In an axial piston motor, nine shoes slide on a tilted swash plate. This part keeps them from lifting off it. Heights are from the swash plate's face.

- Shoes: flange 34 mm across, its back at 4.5 mm; above it a 24 mm neck.
- The pistons run on a 104 mm circle in the barrel. With the plate at 18° or 12°, the shoes wander up to 1.4 mm from evenly spaced points on a 106.6 mm circle.
- The shoes are already swaged to their 26 mm pistons, which must pass through this part at assembly.
- A ball guide, a 68 mm ball centred at 17 mm, presses the part toward the plate with 835 N from springs. The part must tilt freely on it.
- The motor's cavity is 164 mm across.
- Speed up to 1,900 rpm, in hydraulic oil up to 90 °C.
- Quantity: 3,000 a year.

A flat ring, 146 mm across and 5 mm thick, lies on the backs of all nine flanges and gives each shoe 835 / 9 = 93 N.

The hole size is a compromise. At 30 mm the holes pass the 26 mm pistons and leave the 24 mm necks 1.6 mm free after their 1.4 mm of wander. While the holes stay evenly placed round the shoes, the flanges still overlap the holes' edges by 17 - 15 - 1.4 = 0.6 mm at the worst point. Holes of 32 mm would lose that overlap. But only friction and the necks carry the ring round. When it lags until a neck touches its hole, that shoe sits 15 - 12 = 3 mm off centre, and its flange falls 15 + 3 - 17 = 1 mm short of the hole's edge on one side. The flange still lies under about 255° of the edge, so the shoe stays held. Between holes 6.5 mm of metal remains, and 4.7 mm at the rim.

The bore is a cone at 20° to the axis. It touches the ball on a ring 5.4 mm above the swash plate, inside the plate's thickness, so the retainer centres itself and can tilt. A cone is also simpler to turn than a spherical socket.

It is 42CrMo4, turned, with the holes milled. Nitriding hardens the faces that rub on shoes and ball, and grinding finishes them.

CAD program (FreeCAD, mm):

```python
"""Retainer. From the centre of the ball guide, which bears in its cone."""

import math
import FreeCAD as App
import Part
from FreeCAD import Vector

FIT = 0.02
PISTONS = 9
SHOE_H = 17
SHOE_T = 4.5
GUIDE_R = 34
RETAINER_R = 73
RETAINER_T = 5
RETAINER_CIRCLE_R = 53.3
RETAINER_HOLE = 30
RETAINER_CONE = 20


def polar(r, angle, z=0):
    return Vector(r * math.cos(math.radians(angle)), r * math.sin(math.radians(angle)), z)


def circle_of(r, count, z=0):
    return [polar(r, 360 * k / count, z) for k in range(count)]


RETAINER_UNDER = SHOE_T - SHOE_H + 0.05
RETAINER_TOP = RETAINER_UNDER + RETAINER_T

slope = math.radians(RETAINER_CONE)
seat = [(GUIDE_R + FIT + z * math.sin(slope)) / math.cos(slope) for z in (RETAINER_UNDER, RETAINER_TOP)]

base = Vector(0, 0, RETAINER_UNDER)
plate = Part.makeCylinder(RETAINER_R, RETAINER_T, base)
cone = Part.makeCone(seat[0], seat[1], RETAINER_T, base)
holes = [Part.makeCylinder(RETAINER_HOLE / 2, RETAINER_T, place)
         for place in circle_of(RETAINER_CIRCLE_R, PISTONS, RETAINER_UNDER)]

result = plate.cut([cone] + holes)
Part.show(result)
```
